On a delivery robot each tray hangs between two pillars. This part carries its right edge and keeps dishes from sliding off that side. Datum: the pillar's flat face, the tray's middle and its underside; y rearward, z up.

The same part must fit all four levels. The pillar leans, so its two M5 threads, always at z = 21, move with the level: y = -43.7 and 17.8; -2.7 and 58.8; 38.3 and 99.9; 79.3 and 140.9.

The tray's side stands 3 mm from the pillar face. Dishes stand on its mat, whose top is at z = 13. M4 screws come down through it 23 mm from that face at y = ±165, and need a thread. Its steel cross tubes end 9 mm from the face, at y = -205, 0 and 205, and must rest on this part.

The tray carries 10 kg, at worst all over the front tube. Hands touch the part all day, and it is wiped wet. 12,000 a year.

An angle does both jobs: the lower leg carries the tray, and the upright leg is its raised side, 17 mm above the mat. I make it from 2 mm steel, which leaves 1 mm beside the tray. It is 428 mm long, so the outer tubes rest on it, and the lower leg is 32 mm wide.

The worst case is the top level, where the screws sit far back. Half of 10 kg on the front tube is 49 N, 284 mm ahead of the front screw: 13.9 N m. At that screw's hole the 30 mm leg sees about 34 MPa, far below 235.

All eight hole positions are punched in every piece, the closest 20.5 mm apart, so one part serves each level. At 12,000 a year a progressive die pays. It also draws collars that give the M4 screws 3.4 mm of thread in 2 mm sheet.

The upright leg slopes down to 20 mm at both ends, 7 mm above the mat. At 10 mm the ends would lie 3 mm below the mat's top, and about the last 7 mm at each end would hold no dish. The cut edges are brushed to 0.25 mm for the hands, then powder coated. The lower leg's two free corners are rounded to 5 mm: square, they would turn sharp upright edges to the hands that reach under the tray. The outer tubes still rest on 22 mm of the leg.

The model, in CadQuery:

```python
"""Right bracket."""

import math
import cadquery as cq


def tan(degrees):
    return math.tan(math.radians(degrees))


SIDES = (-1, 1)
CLEAR = {3: 3.4, 3.5: 4, 4: 4.5, 5: 5.5, 6: 6.6, 8: 9}  # ISO 273 clearance holes
PILLAR_X = 213  # the black faces toward the trays
TRAY_T = 2.5
TRAY_RIB = 8
TRAY_COUNT, TRAY_FIRST, TRAY_ROOM = 4, 367, 180  # top of the lowest mat; free height over each
MAT_T = 1.5
MAT_RIB = 1
TRAY_STACK = TRAY_RIB + TRAY_T + MAT_T + MAT_RIB
TRAY_PITCH = TRAY_ROOM + TRAY_STACK
LEVELS = [TRAY_FIRST - TRAY_STACK + k * TRAY_PITCH for k in range(TRAY_COUNT)]  # tops of the brackets' flanges, on which the trays stand
TRAY_SCREWS = [(s * 190, y) for s in SIDES for y in (-165, 165)]
SHEET = 2  # brackets; every inside bend radius is one thickness
LEAN = 12  # of the uprights
UPRIGHT_OVER_AXLE = 436
BRACKET_L, BRACKET_W, BRACKET_H, BRACKET_RISE, BRACKET_COLLAR = 428, 32, 30, 21, 1.4  # the trays' raised sides
BRACKET_RAMP, BRACKET_END, BRACKET_ROUNDS = 45, 20, (40, 4)
BRACKET_CORNER = 5  # the lower leg's free corners, where hands reach under the tray
BRACKET_BREAK = 0.25  # hands meet their cut edges, which are brushed
BRACKET_SPAN = 1.5 * TRAY_PITCH * tan(LEAN)  # one row of holes serves every level
BRACKET_SCREWS = [((z + BRACKET_RISE - UPRIGHT_OVER_AXLE) * tan(LEAN) + s * BRACKET_SPAN / 2, z + BRACKET_RISE) for z in LEVELS for s in SIDES]

half = BRACKET_L / 2
end = [(half, -SHEET), (half, BRACKET_END), (half - BRACKET_RAMP, BRACKET_H)]
outline = (
    cq.Workplane("YZ")
    .polyline(end + [(-y, z) for y, z in end[::-1]])
    .close()
    .extrude(-BRACKET_W)
    .edges("|X").edges(">>Z[-2]").fillet(BRACKET_ROUNDS[1])
    .edges("|X").edges(">Z").fillet(BRACKET_ROUNDS[0])
)

bracket = (
    cq.Workplane("XZ", origin=(0, half, 0))
    .polyline([
        (-BRACKET_W, -SHEET), (0, -SHEET), (0, BRACKET_H),
        (-SHEET, BRACKET_H), (-SHEET, 0), (-BRACKET_W, 0),
    ])
    .close()
    .extrude(BRACKET_L)
    .edges(cq.selectors.NearestToPointSelector((-SHEET, 0, 0))).fillet(SHEET)
    .edges("|Y and >X and <Z").fillet(2 * SHEET)
    .intersect(outline)
    .edges("|Z and <X").fillet(BRACKET_CORNER)
)

# the cut edges: neither across the sheet nor along the bend
bracket = (
    bracket.edges()
    .filter(lambda edge: 1.1 * SHEET < edge.Length() < BRACKET_L - 1)
    .chamfer(BRACKET_BREAK)
)

screws = (
    cq.Workplane("YZ")
    .pushPoints([(y, BRACKET_RISE) for y, _ in BRACKET_SCREWS])
    .circle(CLEAR[5] / 2)
    .extrude(-SHEET)
)
threads = [(x - PILLAR_X, y) for x, y in TRAY_SCREWS if x > 0]
collars = (
    cq.Workplane("XY", origin=(0, 0, -SHEET))
    .pushPoints(threads)
    .circle((4 + SHEET) / 2)
    .extrude(-BRACKET_COLLAR)
)  # drawn collars for M4
bores = (
    cq.Workplane("XY")
    .pushPoints(threads)
    .circle(4 / 2)
    .extrude(-SHEET - BRACKET_COLLAR)
)

result = bracket.cut(screws).union(collars).cut(bores)
```
